Steam jets leave four 6 mm holes in the top of a kettle's lid, right under the knob. This part must turn them sideways, away from the fingers.

Measure up from the lid's flat centre. The holes lie at radius 15.5. The flat is 49 mm across, and its edge slopes up to 53 mm across at a height of 2.7 mm. The knob's centre boss, 9.6 mm across, with a 6 mm brass insert flush with its foot, is clamped down on your part by an M4 screw from below; your part is clamped to the lid by the same screw. The knob's hollow stem, 16 mm inside and 20.6 mm outside, ends 6.1 mm above the foot of the boss.

Up to 1.5 L of steam flows each second. The way out must be at least 200 mm², so that it does not choke the 113 mm² of holes. The knob's widest radius is 16 mm. 200,000 a year.

A shallow disc 49 mm across carries the steam 8 mm past the knob's edge before letting it go. Its underside is 6 mm above the holes, and its rim turns down to 3 mm above the lid. The nearest point of the sloping edge is then about 1.8 mm away, a ring of some 280 mm², well over twice the holes' area.

The centre is sunk to a seat that lies on the lid, so the screw clamps knob, cap and lid metal to metal and the disc itself carries no load. The sunk wall also keeps steam out of the knob's stem. The top stands 6 mm above the seat, which leaves a 0.1 mm gap under the stem: the boss lands first.

The material is 304, 0.5 mm, blanked, drawn, trimmed, pierced with a 4.3 mm hole, deburred and polished. The skirt is open below, so it leaves the die freely.

The part in FreeCAD (millimetres):

```python
"""Whistle cap, the right way up. The lid's flat centre, the brief's datum, lies at z = 9 (WELL_Z)."""

from math import copysign, cos, tan

import FreeCAD as App
import Part
from FreeCAD import Vector

SHEET = 0.5  # thickness of the cap's sheet
WELL_Z = 9
CAP_R, CAP_Z, SEAT_Z = 24.5, 15.5, WELL_Z + SHEET
CAP_SEAT = [(9, CAP_Z, 1.5), (5.5, SEAT_Z, 1), (0, SEAT_Z, 0)]  # sunk under the knob
CAP = [(CAP_R, 12, 0), (CAP_R, 14.2, 1.8), (15, CAP_Z, 30), *CAP_SEAT]
SCREW_HOLE = 4.3


def beside(corners, gap):
    """The corners of the parallel line, that far to the left."""
    points = [Vector(x, 0, z) for x, z, _ in corners]
    ways = [(b - a).normalize() for a, b in zip(points, points[1:])]
    moved = []
    for point, corner, come, go in zip(points, corners, ways[:1] + ways, ways + ways[-1:]):
        point = point + Vector(0, -gap, 0).cross(come + go) * (1 / (1 + come.dot(go)))
        moved.append((point.x, point.z, corner[2] and corner[2] + copysign(1, come.cross(go).y) * gap))
    return moved


def section(corners, thickness=SHEET):
    """A cut through sheet metal that lies on the left of the line, each corner rounded to its radius."""
    outline = corners + beside(corners, thickness)[::-1]
    points = [Vector(x, 0, z) for x, z, _ in outline]
    edges = []
    last = points[0]
    for before, point, after, corner in zip(points, points[1:], points[2:] + points[:1], outline[1:]):
        radius = corner[2]
        if not radius:
            edges.append(Part.LineSegment(last, point).toShape())
            last = point
            continue
        come = (point - before).normalize()
        go = (after - point).normalize()
        half = come.getAngle(go) / 2
        reach = radius * tan(half)
        start, end = point - come * reach, point + go * reach
        middle = point + (go - come).normalize() * (radius / cos(half) - radius)
        edges.append(Part.LineSegment(last, start).toShape())
        edges.append(Part.Arc(start, middle, end).toShape())
        last = end
    edges.append(Part.LineSegment(last, points[0]).toShape())
    return Part.Face(Part.Wire(edges))


cap = section(CAP).revolve(Vector(0, 0, 0), Vector(0, 0, 1), 360)
cap = cap.cut(Part.makeCylinder(SCREW_HOLE / 2, CAP_Z))

result = cap
Part.show(result)
```
